Eight of these parts join the top and bottom rings of a bell-shaped lampshade, one at each corner. Datum: the shade's axis and the centre of the bottom ring's wire.

- Bottom ring corner: 173.3 mm from the axis, at height 0.
- Top ring corner: 106.2 mm from the axis, at height 224 mm. Both rings are 3 mm wire.
- Cloth is stretched over the ribs, so their line sets the bell's shape.
- A flat band about 10 mm high runs round each rim and should stand upright.
- At four corners, a 4 mm upright wire from the lampholder joins the rib's inner side between heights 204 and 220 mm.
- Load: up to 22.5 N down at the top of one of those four.
- A 60 mm bulb on the axis needs 40 mm of air.
- Painted finish; 12,000 a year.

The rib is a single 3 mm wire of S235 steel, bent in one plane on a form and welded between the rings. A load of 22.5 N, on the 3.5 mm lever to the upright wire's centre, bends it with 22.5 × 3.5 / 2.65 = 30 MPa. Any turning that the rib resists at that joint comes on top, so the whole frame must be load-tested.

From the top it drops straight for 8.5 mm, to 10 mm below the ring's centre line, for the rim band. Two arcs that join without a kink follow, through a point 120.8 mm from the axis at mid-height. They flare slowly at first and then faster, which makes the bell. Over the joint with the upright wire, the rib departs from straight by less than 0.2 mm.

At the bottom a tight bend brings the wire upright again for the lower band. Its centre-line radius is 4.5 mm, so the inside radius equals one wire diameter. Each end stops 1.5 mm short of the ring's centre line and butts on its wire. The nearest point to the axis is over 100 mm out, far from the bulb.

CAD program (CadQuery, mm):

```python
"""Rib."""

from math import atan2, cos, hypot, sin, sqrt
import cadquery as cq

SHADE_H = 224
SHADE_LOW, SHADE_WAIST, SHADE_TOP = 142, 99, 87
SHADE_CUT = 0.7  # a wide panel's share of the shade's width
RIM_H = 10
WIRE = 3
WIRE_BEND_R = 4.5
RIB_OUT = hypot(1, SHADE_CUT)


def rib_path():
    """The shade's profile (out, up) along a rib, from the top ring down, half a wire short at each end."""
    top, waist, low = (RIB_OUT * out for out in (SHADE_TOP, SHADE_WAIST, SHADE_LOW))
    drop = SHADE_H / 2 - RIM_H

    # the lower arc's centre and radius, from the profile's lean at the waist
    lean = 2 * atan2(waist - top, drop)
    out = low - waist
    lower_r = (out**2 + drop**2) / (2 * (out * cos(lean) - drop * sin(lean)))
    cx = waist + lower_r * cos(lean)
    cy = SHADE_H / 2 + lower_r * sin(lean)

    # the bend between the lower arc and the bottom rim
    bend_x = low - WIRE_BEND_R
    bend_y = cy - sqrt((lower_r + WIRE_BEND_R) ** 2 - (bend_x - cx) ** 2)
    share = lower_r / (lower_r + WIRE_BEND_R)
    bend_start = (cx + share * (bend_x - cx), cy + share * (bend_y - cy))

    return (
        cq.Workplane("XZ")
        .moveTo(top, SHADE_H - WIRE / 2)
        .lineTo(top, SHADE_H - RIM_H)
        .tangentArcPoint((waist, SHADE_H / 2), relative=False)
        .tangentArcPoint(bend_start, relative=False)
        .tangentArcPoint((low, bend_y), relative=False)
        .lineTo(low, WIRE / 2)
        .wire()
    )


path = rib_path()
d = WIRE

result = (
    cq.Workplane("XY", origin=(RIB_OUT * SHADE_TOP, 0, SHADE_H - WIRE / 2))
    .circle(d / 2)
    .sweep(path)
)
```
